Along each side of a tracked vehicle runs a welded steel box beam that holds the suspension's pivot pins; this part is its inboard wall. Take the rear end of the wall, at the underside of the beam's top flange, as datum. There the wall joins a bracket 281 mm deep; 2,700 mm further forward it meets an end plate 198 mm deep, and a straight sole joins the two below. Four pins of 70 mm diameter pass through, 118 mm down and 470, 1,110, 1,750 and 2,390 mm forward. They are also held in the outer wall, and each presses on this one with up to 37 kN when its wheel is at full bump. Mud and salt water reach its outer face and must not get into the beam, whose inside is open to the bracket with the drive motor's cables. We need 24 a year.

Each pin sticks out sideways to its arm, so it tries to tilt, and this wall gives the second support that stops it. A flat plate is enough: S355, 10 mm thick, laser-cut and welded in after the pins stand in the outer wall. The holes are 70.2 mm, which lets the plate slide over all four pins at once and leaves a narrow gap to weld. At 37 kN the bearing pressure is 37,000 / (70 × 10) = 53 MPa. The lower edge follows the sole, so the beam gets shallower toward the front; even at the foremost pin about 54 mm of plate is left under the hole. There are no lightening holes, and the seams and the welds round the pins run unbroken, to keep the water out. The outer face is painted after welding.

The part in CadQuery (millimetres):

```python
"""Beam web. x runs forward and y up; the brief's datum, the upper rear corner, is at (1050, 448)."""

import cadquery as cq

BELLY_Z = 460
BAND_T = 25
TREAD_H = 30
SPROCKET_R = 222
WHEEL_R = 170
AXLE_Z, WHEEL_Z = SPROCKET_R + BAND_T + TREAD_H, WHEEL_R + BAND_T + TREAD_H
WHEEL_YS = [600 + 640 * k for k in range(5)]
ARM_REACH = 280
ARM_DROP = 105
PIVOT_D = 70
WEB_T = 10
FLANGE_T = 12
DRUM_R = 110
BRACKET_END_Y, BEAM_END = 1050, (3750, 250)

PIVOTS = [(y + ARM_REACH, WHEEL_Z + ARM_DROP) for y in WHEEL_YS]

DRUM_LOW_Z, FLANGE_Z = AXLE_Z - DRUM_R, BELLY_Z - FLANGE_T
PIN_HOLE = PIVOT_D + 0.2

result = (
    cq.Workplane("XY")
    .polyline([(BRACKET_END_Y, DRUM_LOW_Z), BEAM_END, (BEAM_END[0], FLANGE_Z), (BRACKET_END_Y, FLANGE_Z)])
    .close()
    .pushPoints(PIVOTS[1:])
    .circle(PIN_HOLE / 2)
    .extrude(WEB_T)
)
```
